Job: keep sideways light out of a small star tracker on a spacecraft's front screen.

The tracker's head stands on a flat black aluminium plate, 2 mm thick. Take its axis and the plate's front as datum. The head is 60 mm across and 30 mm high; its glass has a radius of 25 mm and begins 22 mm above the plate. Light that arrives at 10 degrees or less above the plate must not reach any of the glass.

A larger sensor's cowl stands 81 mm from the axis on one side, so stay within an 80 mm radius. The head is put in from the front after your part is in place. Its M24 neck passes through a clear hole, and a nut is tightened behind the plate while fingers hold the head, so it needs room for them around it. Launch vibration, vacuum, -40 to 70 °C. We build two a year.

A short, open tube round the head does it. The worst ray skims the rim and falls on the far edge of the glass. With a 67 mm inner radius it travels 67 + 25 = 92 mm across and drops 48 - 22 = 26 mm, which is 15.8 degrees. Everything flatter is stopped, so the 10 degrees are met.

The outer radius of 70 mm leaves 11 mm to the cowl. Inside, 37 mm remain between head and wall for fingers. A narrower tube could be lower, but then nobody could hold the head while its nut is tightened.

It is aluminium 5052, which welds to the aluminium plate. The 3 mm wall is easy to weld and needs no stiffening. A laser-cut strip is rolled and seam-welded; at two a year that beats turning a 140 mm billet mostly into chips. It is tumbled to dull the edges and painted black after welding.

The model, in build123d:

```python
"""Star baffle."""

from collections import namedtuple
from build123d import *

Drum = namedtuple("Drum", "radius wall height")  # a rolled ring, by its outer radius
PITCH = {3: 0.5, 4: 0.7, 5: 0.8, 6: 1, 8: 1.25, 10: 1.5, 12: 1.75, 24: 1.5}  # ISO 261
SINK_D = 18  # ISO 10642 M8
UP = (Align.CENTER, Align.CENTER, Align.MIN)
BAFFLE_SIZE = Drum(70, 3, 48)


def drill(holes):
    """Cuts the holes into the piece that is being built. Blind ones end in the drill's point."""
    for places, d, depth, kind in holes:
        core = d - PITCH[d] if kind == "blind tap" else d
        floor = depth + 2 * PITCH[d] if kind == "blind tap" else depth
        outline = [(0, 0.2), (d / 2, 0.2), (d / 2, -depth), (0, -depth)]
        if kind == "sink":
            outline[1:2] = [(SINK_D / 2 + 0.2, 0.2), (d / 2, (d - SINK_D) / 2)]
        if kind.startswith("blind"):
            outline[3:] = [(core / 2, -depth), (core / 2, -floor), (0, -floor - 0.3 * core)]
        tool = Solid.revolve(meridian(dict.fromkeys(outline)), 360, Axis.Z)
        add([tool.moved(place) for place in places], mode=Mode.SUBTRACT)


def meridian(points):
    return Face(Wire.make_polygon([(r, 0, z) for r, z in points]))


def sector(drum, start, end, low, high, beyond=0):
    inner, outer = drum.radius - drum.wall - beyond, drum.radius + beyond
    return Solid.revolve(meridian([(inner, low), (outer, low), (outer, high), (inner, high)]).rotate(Axis.Z, start), end - start, Axis.Z)


drum = BAFFLE_SIZE
holes = ()
windows = ()

with BuildPart() as piece:
    Cylinder(drum.radius, drum.height, align=UP)
    Cylinder(drum.radius - drum.wall, drum.height, align=UP, mode=Mode.SUBTRACT)
    for window in windows:
        add(sector(drum, *window, beyond=1), mode=Mode.SUBTRACT)
    drill(holes)

result = piece.part
```
